This sheet, stacked 75 mm long, forms the core of an eight-pole servo rotor. We need 900,000 a year, 150 for each motor.

The core, with a bore of 50 mm, is pressed on a 50.08 mm shaft seat with a keyway 6 mm wide and 3 mm deep. Round it sit two rows of eight magnets, one row on each half of the length. A magnet is 31 mm wide and 6 mm high, with a flat base, and its crown must lie 46.5 mm from the axis. To cancel cogging, the front row must stand 7.5 degrees round from the rear row, while the keyway runs straight. We want one sheet for both halves.

Peak torque is 45 N m, top speed 3000 rpm. The magnets are bonded on and need guidance sideways while the glue cures. Keep inertia down where the flux allows it.

One die has to serve both halves, so I set the eight poles 3.75 degrees off the key. Half the sheets are stacked turned over; their poles then stand 3.75 degrees to the other side, and the rows differ by 7.5.

The sheet is 0.5 mm M400-50A. Bore, key, holes and outline are blanked in one stroke, so that they run true to each other.

Flats lie 40.5 mm from the axis, which puts a 6 mm magnet's crown at 46.5. Each flat is 31.2 mm wide, cut into a circle of 44 mm radius. That leaves shoulders 0.6 mm high, which guide the magnet with 0.1 mm of play a side.

A tab 5.9 mm wide reaches 2.6 mm into the keyway. It clocks the sheets and backs up the press fit.

Eight 9 mm holes on a 33 mm radius save about 0.3 kg a core. They lie under the magnets' middles, where the flux parts to both sides and the core carries least along its ring.

The model, in build123d:

```python
"""Rotor lamination. Its poles stand half the skew off its key: the rear half of the stack is turned over."""

from build123d import *

SHEET = 0.5
POLES = 8
SKEW = 7.5  # between the rows, half a period of cogging: 0.2 N m of it is left from peak to peak
CORE_R, CORE_FLAT, CORE_SEAT_R = 44, 40.5, 25
CORE_HOLE_D, CORE_HOLE_R = 9, 33
MAGNET_W = 31
KEY_W, KEY_DEPTH = 6, 3

with BuildPart() as lamination:
    with BuildSketch():
        Circle(CORE_R)
        with PolarLocations(CORE_FLAT, POLES, SKEW / 2):
            Rectangle(10, MAGNET_W + 0.2, align=(Align.MIN, Align.CENTER), mode=Mode.SUBTRACT)
        with PolarLocations(CORE_HOLE_R, POLES, SKEW / 2):
            Circle(CORE_HOLE_D / 2, mode=Mode.SUBTRACT)
        Circle(CORE_SEAT_R, mode=Mode.SUBTRACT)
        with Locations((CORE_SEAT_R - KEY_DEPTH + 0.4, 0)):
            Rectangle(KEY_DEPTH, KEY_W - 0.1, align=(Align.MIN, Align.CENTER))
    extrude(amount=SHEET)

result = lamination.part
```
